A small brushless motor, one in each of 5,000 servos a year, needs a shaft that carries its magnet and drives a pinion at up to 41,200 rpm and 19.5 mN m. Measured from the shaft's lower end, bearings of 1.5 mm bore and 2.6 mm inner-ring diameter sit at 0–2.0 and 6.5–8.5 mm; the magnet, 8.4 mm across with a 2.43 mm bore, lies at 2.2–6.3 mm and has a counterbore of 3.4 × 0.6 mm at its upper end. The pinion, bored 1.48 mm, fills 9.0–10.4 mm and meets a wheel centred at 9.6 mm, with a tooth force of about 12.6 N.

The pinion hangs beyond the upper bearing, so bending decides the thin end. From the mesh to the bearing's middle is 2.1 mm: 12.6 N × 2.1 mm = 26 N mm, or 80 MPa in a 1.5 mm shaft. Torsion adds 29 MPa. Stainless 420 bears that easily. It is turned, hardened to 52 HRC and ground, so that the journals stay round and true at this speed.

One diameter of 1.5 mm serves both bearings and the pinion, which is pressed on with 0.02 mm. Chamfered ends lead the parts on.

Between the bearings the shaft is 2.4 mm thick. Its steps locate both inner rings and stay inside their 2.6 mm, so they can't touch the outer rings. The same 2.4 mm leaves 0.03 mm for glue in the magnet.

A collar of 3.2 × 0.6 mm fits the magnet's counterbore. The magnet slides on from below until it meets the collar, which sets its height.

The model, in CadQuery:

```python
"""Rotor shaft. Built at its height in the servo: z counts from the servo's base, and the shaft's lower end lies at z = 3.5."""

import cadquery as cq

LEAD_IN = 0.3
GEAR_BREAK = 0.1
MOTOR_PINION_Z, MOTOR_PINION_L = 12.5, 1.4

MAGNET_Z = 5.7
MAGNET_L = 4.1
MOTOR_BEARING_BORE, MOTOR_BEARING_WIDTH, MOTOR_BEARING_Z = 1.5, 2, (3.5, 10.0)  # 691X
ROTOR_D, COLLAR_D, COLLAR_L = 2.4, 3.2, 0.6


def rotor_profile():
    """Radius and height above the servo's base, from the shaft's lower end up."""
    journal, bottom, top = MOTOR_BEARING_BORE / 2, MOTOR_BEARING_Z[0], MOTOR_PINION_Z + MOTOR_PINION_L
    low, high, collar = bottom + MOTOR_BEARING_WIDTH, MOTOR_BEARING_Z[1], MAGNET_Z + MAGNET_L
    return [
        (journal - GEAR_BREAK, bottom), (journal, bottom + LEAD_IN), (journal, low), (ROTOR_D / 2, low),
        (ROTOR_D / 2, collar - COLLAR_L), (COLLAR_D / 2, collar - COLLAR_L), (COLLAR_D / 2, collar), (ROTOR_D / 2, collar),
        (ROTOR_D / 2, high), (journal, high), (journal, top - LEAD_IN), (journal - GEAR_BREAK, top),
    ]


profile = rotor_profile()
result = (
    cq.Workplane("XZ")
    .polyline([(0, profile[0][1]), *profile, (0, profile[-1][1])])
    .close()
    .revolve(360, (0, 0, 0), (0, 1, 0))
)
```
